Design the frame that presses a thermal cycler's sample block onto its thermoelectric elements. Datum: block centre, and the heat sink's deck as height 0.

The block's flange is 111 x 75 mm, 6 mm corners, height 12.5 to 16; above it the block is 106 x 70. A 1.5 mm O-ring sits in the flange's edge, in a groove 1 mm deep. Four 4 mm shoulder screws at x ±75.2, y ±42 carry spring stacks, 10 mm across, that fill height 14.8 to 25 and push down with 920 N each. Below, at height 10.4, you press on a sponge gasket, 136 x 112 outside and 120 x 96 inside.

Around the block, spills must be caught up to a foam seal under the cover, whose underside is at 36.5. The seal runs along the ends and behind; in front (-y) the lid's latch reaches in instead, 72 mm wide, to y -70.3 and down to height 35.3. Inside, a 132 x 90 mm heated plate comes down, and fingers lift out a 127.76 x 85.48 mm plate.

The block cycles from 0 to 100 °C. 3,000 a year.

The frame holds 3,680 N against a block at 100 °C, where common plastics creep, and metal would carry heat away from the flange. I mould it in PPS with 40% glass; creep is still to be tested.

A lip 2.5 mm thick overlaps the flange by 2 mm all round and clears the block by 0.5 mm. Spread over its 356 mm edge the load is 10.3 N/mm. With 1.2 mm of lever that bends the lip's root to about 12 MPa.

A flat lip, though, does not spread the load like that. The springs push 20.7 mm outside the lip's short edges, so the frame bows, and with PPS at 14 GPa its long edges lift about 0.2 mm off the flange at their middle. The short edges then take 26 N/mm, which is about 30 MPa at the lip's root, and the middle of the block is barely pressed. So the underside of the lip's long edges is crowned: lower at the middle, running out to nothing at the corners, and the springs press it level. Against the bow alone that takes about 0.4 mm, which the rear edge has. The front edge needs more, roughly 1 mm in all, and is drawn with 1 mm: its wall stands about 30 mm outside the lip, and the 4.4 mm floor between them twists under 10.3 N/mm by another 0.6 mm or more. The floor rises with the lip, so its underside is crowned over the gasket too, by 0.7 mm in front and 0.4 mm behind; without that the sponge loses as much of its squeeze. At the middle of the front the O-ring sits 1 mm lower in its pocket, still above the lead-in. Before the mould is cut, a trial frame machined from the same PPS, with pressure film under the block, must settle all four crowns. The even load pulls the trough's rim with about 77 MPa, which the creep test must cover, and the mould's gates must keep weld lines out of the long sides.

The pocket is 0.2 mm larger than the flange on each side, which squeezes the O-ring by 0.3 mm. A 20° lead-in lets it enter without damage.

Four lugs take the springs, each between two gussets that tie it to the trough's wall. This wall is about 3 mm thick, rises to 34.5 mm and stiffens the frame while it catches spills. It steps outward to leave fingers 8.6 mm at the plate's ends and 16 mm behind it, and in front to catch what drips from the latch. There are no undercuts, so the mould needs no slides.

The part in CadQuery (millimetres):

```python
"""Retainer. The origin is the block's centre in x and y; z = 148 is the heat sink's deck, the brief's height 0."""

import cadquery as cq
import math

SIDES = (1, -1)


def pairs(x, *ys):
    """Places on both sides of the middle plane."""
    return [(s * x, y) for y in ys for s in SIDES]


FIN_PITCH = 4.7
PELTIER_Z = 156.5
PELTIER = (34, 34, 4)
BLOCK_Z = PELTIER_Z + PELTIER[2]
BLOCK = (106, 70, 13.5)
FLANGE = (111, 75, 3.5)
RETAINER_Z = 158.4
GASKET = ((136, 112, 10), (120, 96, 2), 4)
TROUGH_Z = 162.8
TROUGH_TOP = 182.5
TROUGH = [(38.5, -72), (38.5, -65), (66.5, -65), (66.5, -22), (72.5, -22), (72.5, 22), (66.5, 22), (66.5, 49), (16, 49), (16, 59)]
CLAMP_SCREWS = pairs(16 * FIN_PITCH, -42, 42)


def pad(size, z0, z1, r, draft=0):
    """A rectangle with corner radius r, from z0 to z1, narrowing by its draft."""
    shape = cq.Sketch().rect(*size).vertices().fillet(r)
    return cq.Workplane("XY", origin=(0, 0, z0)).placeSketch(shape).extrude(z1 - z0, taper=draft)


def trough(grow, half=TROUGH, r=2):
    points = [(s * (x + grow), y + math.copysign(grow, y)) for s in SIDES for x, y in half[::s]]
    return cq.Sketch().polygon([*points, points[0]]).vertices().fillet(r)


def trough_body(z, low, high):
    """The trough's outline from z to its top, grown by low at the bottom and high at the top."""
    top = trough(high).moved(cq.Location((0, 0, TROUGH_TOP - z)))
    return cq.Workplane("XY", origin=(0, 0, z)).placeSketch(trough(low), top).loft(ruled=True)


def gusset(x, y):
    """A rib that leans on the trough wall and thins towards its top."""
    side = math.copysign(1, x)
    return (
        cq.Workplane("XY", origin=(x - side * 0.5, y, TROUGH_Z))
        .rect(14, 2.2)
        .workplane(offset=TROUGH_TOP - 3 - TROUGH_Z)
        .center(-side * 5.7, 0)
        .rect(2.6, 1.8)
        .loft(ruled=True)
    )


def crown(y, z, drop):
    """Lowers the underside at z along a long edge: by drop at the middle, by nothing at the corners."""
    end = BLOCK[0] / 2 - 4
    return (
        cq.Workplane("XZ", origin=(0, y, z))
        .moveTo(-end, 0.05)  # the arc's ends are buried in the frame
        .threePointArc((0, -drop), (end, 0.05))
        .close()
        .extrude(4, both=True)
    )


lip = BLOCK_Z + FLANGE[2]
gasket_y = (GASKET[0][1] + GASKET[1][1]) / 4

body = trough_body(RETAINER_Z, 3.3, 3)
body = body.union(pad((GASKET[0][0] + 2, GASKET[0][1] + 2), RETAINER_Z, TROUGH_Z, r=6, draft=1))

# lugs between gussets
lugs = (
    cq.Workplane("XY", origin=(0, 0, RETAINER_Z))
    .pushPoints(CLAMP_SCREWS)
    .rect(14, 15.5)
    .extrude(TROUGH_Z - RETAINER_Z, taper=1)
)
body = body.union(lugs)
for x, y in CLAMP_SCREWS:
    for s in SIDES:
        body = body.union(gusset(x, y + 6.5 * s))

screw_holes = (
    cq.Workplane("XY", origin=(0, 0, RETAINER_Z))
    .pushPoints(CLAMP_SCREWS)
    .circle(4.3 / 2)
    .extrude(TROUGH_Z - RETAINER_Z)
)

result = (
    body.cut(trough_body(TROUGH_Z, 0, 0.3))
    .union(pad((FLANGE[0] + 5.4, FLANGE[1] + 5.4), TROUGH_Z, lip + 2.5, r=8.7, draft=1))
    .cut(pad((FLANGE[0] + 0.4, FLANGE[1] + 0.4), RETAINER_Z, lip, r=6.2))
    .cut(pad((FLANGE[0] + 1.8, FLANGE[1] + 1.8), RETAINER_Z, BLOCK_Z + 0.5, r=6.9, draft=20))  # lead-in for the O-ring
    .union(crown(-BLOCK[1] / 2, lip, 1))  # the springs press these crowns level
    .union(crown(BLOCK[1] / 2, lip, 0.4))
    .union(crown(-gasket_y, RETAINER_Z, 0.7))
    .union(crown(gasket_y, RETAINER_Z, 0.4))
    .cut(pad((BLOCK[0] + 1, BLOCK[1] + 1), RETAINER_Z, lip + 2.5, r=4))
    .cut(screw_holes)
)
```
